- A fixed pin in a small gearbox on which a double gear and, higher up, a belt pulley turn.
- Datum: the gearbox's underside, z 0, heights upward.
- Case: pocket 3.5 across and 0.8 deep from below, then a bore of 1.98, chamfered 0.3 at its mouth, up to z 2.9. A fixed plate lies 0.1 under the case.
- Double gear: bore 2.15, z 3.0 to 9.1.
- Gearbox cover: bore 2.15, z 9.3 to 16.45.
- Pulley: bore 2.15, z 16.6 to 22.8.
- A plastic cap with a plain 1.92 bore, 3 deep, is pressed on the top end from z 23.
- Loads: up to 24 N from the double gear in a jam; belt pull under 2 N at z 21.1.
- Goes in from below and must neither turn nor drop out. 300,000 a year, greased.

A headed steel pin does this with one blow on 2 mm wire. It is 26 mm long, so 3 mm stands up into the cap.

The head, 3.2 mm across and 0.8 high, sits in the case's pocket and is caught by the plate below, so the pin can't drop. It is knurled only where it sits in the 1.98 bore. The rest stays smooth: it passes that bore unharmed during assembly, and gear and pulley run on a clean surface.

In a jam the 24 N acts between supports 6.4 mm apart. Taken at mid-span, that is 24 × 6.4 / 4 = 38 N mm on a section modulus of 0.785 mm³, or 49 MPa, which is low for this steel. The belt adds at most 2 × 4.65 = 9 N mm above the cover. Tumbling and nickel finish the running surface.

The part in build123d (millimetres):

```python
"""Idler pin. Its head is caught between the gearbox and the fixed plate below. The knurl just above the head is not drawn."""

from build123d import *

PIN_D = 2
IDLER_PIN_L = 26
PIN_HEAD_D = 3.2
PIN_HEAD_H = 0.8
ADD = Mode.ADD


def outline(*corners, plane=Plane.XY):
    """A polygon; a corner's third number is its radius."""
    with BuildSketch() as shape:
        Polygon(*[c[:2] for c in corners], align=None)
        for corner in corners:
            if len(corner) == 3:
                fillet(shape.vertices().sort_by_distance((*corner[:2], 0))[0], corner[2])
    return plane * shape.sketch


def turned(*profile, at=(0, 0), mode=ADD):
    """Revolves a profile of (radius, z) about an upright axis."""
    revolve(Pos(*at) * outline(*profile, plane=Plane.XZ), Axis((*at, 0), (0, 0, 1)), mode=mode)


def pin_profile(length):
    r = PIN_D / 2
    return [(0, 0), (r - 0.2, 0), (r, 0.3), (r, length - 0.3), (r - 0.2, length), (0, length)]


IDLER_PIN_PROFILE = [(0, 0), (PIN_HEAD_D / 2 - 0.2, 0), (PIN_HEAD_D / 2, 0.2), (PIN_HEAD_D / 2, PIN_HEAD_H), (PIN_D / 2 + 0.15, PIN_HEAD_H), (PIN_D / 2, PIN_HEAD_H + 0.15),
                     *pin_profile(IDLER_PIN_L)[3:]]

with BuildPart() as pin:
    turned(*IDLER_PIN_PROFILE)

result = pin.part
```
